- Carries the two battery sockets of a spraying quadcopter under the rear of its deck, facing aft.
- Datum: the deck's underside on the centreline; y runs aft from the aircraft's middle.
- Deck: 3 mm aluminium with M3 threads at x = ±37 and ±51, y = 92. Two M3 fuse screws end at its underside at x = ±26, y = 95; they may stand a little proud and must stay free.
- Sockets: bodies 36 x 17 mm, centred at x = ±28, 22 mm below the deck. Each has a flange 54 x 20 x 3 mm, whose aft face lies at y = 104, and two M3 screws 46 mm apart that go in from the front.
- Battery packs slide out aft with their tops 37 mm below the deck.
- Each plug is pulled aft by hand with up to 100 N.
- Dust and spray mist; 600 a year.

Everything here hangs on one flat face square to the deck, so an angle bent from sheet does it: 2 mm 5052-H32, laser-cut, bent once and anodised. This alloy takes the 2 mm inside radius without cracking.

The sockets go in from the front, so a pull on a plug presses the flange against the sheet and doesn't load the threads. Both plugs together give 200 N x 21 mm = 4.2 N m at the bend. Over the 114 mm width that is about 55 MPa. At the windows' top edge only 40 mm of width is left, and 200 N x 9 mm gives about 70 MPa, still well within the alloy.

The windows are 37 x 18 mm, half a millimetre clear all round. Beside them the sheet is tapped M3, so no loose nuts are needed. The upright ends 35 mm below the deck, 2 mm above the passing packs. The foot reaches 18 mm forward of the socket face, past its four screws, and two 4 mm holes clear the ends of the fuse screws.

The part in build123d (millimetres):

```python
"""Socket bracket. From the underside of the lower plate."""

from collections import namedtuple
from build123d import *

PITCH = {3: 0.5, 4: 0.7, 5: 0.8}
CLEAR = {3: 3.4, 4: 4.5, 5: 5.5}
PACK_SOCKET_XS = (-28, 28)
QS10 = (14, 36, 17)
PACK_SOCKET_SCREWS = 23
FEED_Y, FEED_DROP, FEED_T, FEED_BEND, FEED_W, FEED_H, FEED_FOOT, FEED_SCREWS = 104, 22, 2, 2, 114, 35, 18, [(x, 92) for x in (-51, -37, 37, 51)]
FUSE_Y = 95
FUSE_SCREWS = (-26, 26)
Bore = namedtuple("Bore", "at along d depth tap thread", defaults=(0, 0))


def outline(corners, plane=Plane.XY):
    """A face through corners (u, v) or (u, v, radius)."""
    face = Face(Wire.make_polygon([c[:2] for c in corners]))
    for u, v, *radius in corners:
        if radius and radius[0]:
            face = face.fillet_2d(radius[0], [face.vertices().sort_by_distance((u, v, 0))[0]])
    return plane * (face if face.normal_at().Z > 0 else -face)


def spun(profile, axis=Axis.Z, arc=360, start=0):
    """A solid of revolution from (radius, height) points."""
    solid = Solid.revolve(outline(profile, Plane.XZ), arc, Axis.Z).rotate(Axis.Z, start)
    across = Vector(0, 1, 0) if abs(axis.direction.X) > 0.9 else Vector(1, 0, 0)
    return solid.transform_shape(Plane(axis.position, across - axis.direction * across.dot(axis.direction), axis.direction).reverse_transform)


def tapped(at, along, size, depth, thread=0):
    """A tapped hole; without a thread length it goes through a wall of that depth."""
    return Bore(at, along, size - PITCH[size], depth, size, thread)


def drilled(bores):
    tools = []
    for b in bores:
        if b.thread:
            profile = [(0, -1), (b.tap / 2, -1), (b.tap / 2, b.thread), (b.d / 2, b.thread), (b.d / 2, b.depth - 0.3 * b.d), (0, b.depth)]
        else:
            profile = [(0, -1), ((b.tap or b.d) / 2, -1), ((b.tap or b.d) / 2, b.depth + 1), (0, b.depth + 1)]
        tools.append(spun(profile, Axis(b.at, b.along)))
    if tools:
        add(tools, mode=Mode.SUBTRACT)


FUSE_BOLTS = [(x, FUSE_Y) for x in FUSE_SCREWS]
FEED_WINDOW, FEED_CORNER, FEED_RELIEF = (QS10[1] + 1, QS10[2] + 1, 1), 4, 4
FEED_BORES = [tapped((x + d, FEED_Y, -FEED_DROP), (0, 1, 0), 3, FEED_T) for x in PACK_SOCKET_XS for d in (-PACK_SOCKET_SCREWS, PACK_SOCKET_SCREWS)]


def feed_bracket_blank(window_y, end):
    """The foot with its screw holes and the reliefs for the fuse's screws. It only cuts the foot here: the upright is laid out at its outside lengths, about 3.5 mm longer than the flat pattern to be laser-cut."""
    with BuildSketch() as sketch:
        add(outline([(s * FEED_W / 2, y, FEED_CORNER) for s, y in ((-1, FEED_Y - FEED_FOOT), (1, FEED_Y - FEED_FOOT), (1, end), (-1, end))]))
        with Locations(*FEED_SCREWS):
            Circle(CLEAR[3] / 2, mode=Mode.SUBTRACT)
        with Locations(*FUSE_BOLTS):
            Circle(FEED_RELIEF / 2, mode=Mode.SUBTRACT)
        with Locations(*[(x, window_y) for x in PACK_SOCKET_XS]):
            RectangleRounded(*FEED_WINDOW, mode=Mode.SUBTRACT)
    return sketch.sketch


toe, back = FEED_Y - FEED_FOOT, FEED_Y + FEED_T
with BuildPart() as part:
    extrude(outline([(toe, 0), (back, 0, FEED_BEND + FEED_T), (back, -FEED_H), (FEED_Y, -FEED_H), (FEED_Y, -FEED_T, FEED_BEND), (toe, -FEED_T)], Plane.YZ), FEED_W / 2, both=True)
    fillet(part.edges().filter_by(Axis.Y).group_by(Axis.Z)[0], FEED_CORNER)
    extrude(feed_bracket_blank(back + FEED_DROP, back + FEED_H), -FEED_H, mode=Mode.INTERSECT)
    with BuildSketch(Plane.XZ.offset(-FEED_Y)):
        with Locations(*[(x, -FEED_DROP) for x in PACK_SOCKET_XS]):
            RectangleRounded(*FEED_WINDOW)
    extrude(amount=-FEED_T, mode=Mode.SUBTRACT)
    drilled(FEED_BORES)

result = part.part
```
